Under a 47 mm filter membrane sits a piece that supports it, seals its edge and leads the filtrate down into a vacuum flask. Heights are from its ground top face, downwards.

- Take a porous glass disc, 40 × 4 mm, its lower edge bevelled by 0.5 mm, flush with the face, loaded with 113 N.
- Seal the membrane on a flat ring at least 3 mm wide outside that disc.
- Match the 57 mm flange of the funnel above.
- A clamp's fork bears at 12.5 mm with 39 N. Its prongs are 44 mm apart; its side walls pass 28.8 mm from the axis and join the fork with an inside radius of 2 mm.
- Pass through a soft stopper with a 14.5 mm bore, between 39.5 and 80.5 mm.
- Release drops well below the flask's suction outlet, at 116.5 mm, and above the liquid, at 185.5 mm.
- 1 bar from outside; solvents; autoclave at 121 °C.
- 5,000 a year.

The filtrate runs over this piece, so it is borosilicate like the porous disc, which can then be fused in. It is formed from tube on a glass lathe, and its face is ground and lapped together with the disc.

The flange is 57 mm across and 12.5 mm thick. Its lower edge is rounded to 2 mm to clear the clamp's bend. A pocket of 40.6 mm takes the disc on a ledge 2.3 mm wide with round corners. A membrane laid on centre then seals from a radius of 20.3 to 23.5 mm, a ring of 3.2 mm.

Below the flange the bowl is 41 mm across, 1.5 mm a side clear of the prongs, and slopes into the stem so that it drains. The stem is 15 mm across, 0.25 mm a side tight in the stopper, with an 11 mm bore. It ends about 158 mm down, 41 mm below the outlet. The end is cut at 32° so that drops leave from one point, and its edges are fire-polished.

CAD program (FreeCAD, mm):

```python
"""Support base."""

import math

import FreeCAD as App
import Part
from FreeCAD import Vector

FLANGE_R, BASE_FLANGE = 28.5, 12.5  # base and funnel alike, so that they are set flush by feel
BOWL_R, BOWL_WALL, BOWL_WAIST, BOWL_DEPTH, BOWL_BLEND = 20.5, 2.5, 21, 32, 15
STEM_R, STEM_WALL, STEM_END, STEM_BEVEL, TIP_ROUND = 7.5, 2, 158.5, 32, 0.9
FRIT_R = 20
FRIT_H = 4
FRIT_PLAY, LEDGE_ROUND = 0.3, 1  # a side, closed by the flame as the disc is fused in


def outline(points):
    """A face through points (u, v); a third number rounds that corner."""
    corners = [Vector(p[0], 0, p[1]) for p in points]
    edges, last = [], corners[0]
    for i in range(1, len(points)):
        corner = corners[i]
        if len(points[i]) == 2:
            edges.append(Part.LineSegment(last, corner).toShape())
            last = corner
            continue
        radius = points[i][2]
        back = (corners[i - 1] - corner).normalize()
        ahead = (corners[(i + 1) % len(corners)] - corner).normalize()
        half = back.getAngle(ahead) / 2
        reach = radius / math.tan(half)
        start, end = corner + back * reach, corner + ahead * reach
        middle = corner + (back + ahead).normalize() * (radius / math.sin(half) - radius)
        edges.append(Part.LineSegment(last, start).toShape())
        edges.append(Part.Arc(start, middle, end).toShape())
        last = end
    edges.append(Part.LineSegment(last, corners[0]).toShape())
    return Part.Face(Part.Wire(edges))


def turned(profile):
    return outline(profile).revolve(Vector(0, 0, 0), Vector(0, 0, 1), 360)


def base_profiles(stock=0):
    """The support base's outside and its room; stock is left on the face for grinding."""
    end, bore, bowl, pocket = -STEM_END, STEM_R - STEM_WALL, BOWL_R - BOWL_WALL, FRIT_R + FRIT_PLAY
    outer = [(0, end), (STEM_R, end), (STEM_R, -BOWL_DEPTH, 6), (BOWL_R, -BOWL_WAIST, BOWL_BLEND), (BOWL_R, -BASE_FLANGE, 0.8),
             (FLANGE_R, -BASE_FLANGE, 2), (FLANGE_R, stock, 0.5), (0, stock)]
    room = [(0, end - 1), (bore, end - 1), (bore, 1.5 - BOWL_DEPTH, 8), (bowl, 1.2 - BOWL_WAIST, BOWL_BLEND - BOWL_WALL),
            (bowl, -FRIT_H, LEDGE_ROUND / 2), (pocket, -FRIT_H, LEDGE_ROUND), (pocket, 1), (0, 1)]
    return outer, room


outer, room = base_profiles()
base = turned(outer).cut(turned(room))

# drip tip
bevel = App.Placement(Vector(-STEM_R - 0.1, 0, -STEM_END), App.Rotation(Vector(0, 1, 0), -STEM_BEVEL))
waste = Part.makeBox(30, 30, 20, Vector(-5, -15, -20))
base = base.cut(waste.transformed(bevel.toMatrix()))

tip = min((f for f in base.Faces if isinstance(f.Surface, Part.Plane)), key=lambda f: f.CenterOfMass.z)
base = base.makeFillet(TIP_ROUND, tip.Edges)  # fire-polished

result = base
Part.show(result)
```
